A robot's base axis must turn half a turn each way and still end on a solid stop. This part is the stop: it slides in a slot in the cast base, and a tab on the turret pushes it to either end.

From the slot's floor: the slot is 172.4 mm long, 36.4 wide and 14.4 deep, with 8.2 mm corner radii. A 12 mm keeper plate lies on top, with an opening 28.2 mm wide and 130 long. The travel is 50 mm each way from the middle.

The tab pushes along the slot, at heights of 36 to 63 mm. At the drive's peak torque that is 10 kN. Between them sits a polyurethane cap, 44 mm outside and bored to suit, held from above by an M6 screw. A full-speed overrun may bend the part, but must not break it off. It lies in dust and gets no grease. We build 400 robots a year, with one each.

The post is a short cantilever and decides the material. At 24 mm diameter its section modulus is 1,357 mm³. With 10 kN at its top, 54 mm up, the lever to the top of the root cone, 20 mm up, is 34 mm: 340 N m, or 250 MPa. Quenched and tempered 42CrMo4 yields at roughly 650 MPa in this size, and it bends before it breaks in an overrun.

The post widens to 27 mm where it meets the foot, in a 6 mm cone, which lowers the stress at the root. That still passes the keeper's 28.2 mm opening.

The foot is 72 × 36 × 14 mm with 8 mm corners. It has 0.4 mm of play in width and height, and 100.4 mm of free length. Its long side lies along the push, so the tilting moment, 10 kN × 47 mm, is spread over 72 mm: about 6.5 kN under the keeper.

Post and foot are one piece, turned from bar, with the foot's sides milled afterwards. An M6 thread in the top, 14 mm deep, takes the cap's screw.

The model, in CadQuery:

```python
"""Stop dog."""

import cadquery as cq

STOCK = 3  # how far the tool that cuts a hole reaches above its mouth
PITCH = 1

DOG_FOOT = (72, 36, 14)
DOG_POST = 24
DOG_ROOT = (27, 6)
DOG_TOP = 54
DOG_CORNER = 8

DOG_TAP = (6, 14)

(root, rise), top = DOG_ROOT, DOG_FOOT[2]

dog_foot = (
    cq.Workplane("XY")
    .box(*DOG_FOOT, centered=(True, True, False))
    .edges("|Z")
    .fillet(DOG_CORNER)
)

dog_post = (
    cq.Workplane("XZ")
    .polyline([
        (0, top),
        (root / 2, top),
        (DOG_POST / 2, top + rise),
        (DOG_POST / 2, DOG_TOP - 1),
        (DOG_POST / 2 - 1, DOG_TOP),
        (0, DOG_TOP),
    ])
    .close()
    .revolve(360, (0, 0), (0, 1))
)

# Threads are plain, at the major diameter; blind holes end in the drill's point.
d, depth = DOG_TAP
r, core = d / 2, (d - PITCH) / 2
drilled = depth + 2.5 * PITCH

tapped_hole = (
    cq.Workplane("XZ", origin=(0, 0, DOG_TOP))
    .polyline([
        (0, STOCK),
        (r, STOCK),
        (r, -depth),
        (core, -depth),
        (core, -drilled),
        (0, -drilled - 0.6 * core),
    ])
    .close()
    .revolve(360, (0, 0), (0, 1))
)

result = dog_foot.union(dog_post).cut(tapped_hole)
```
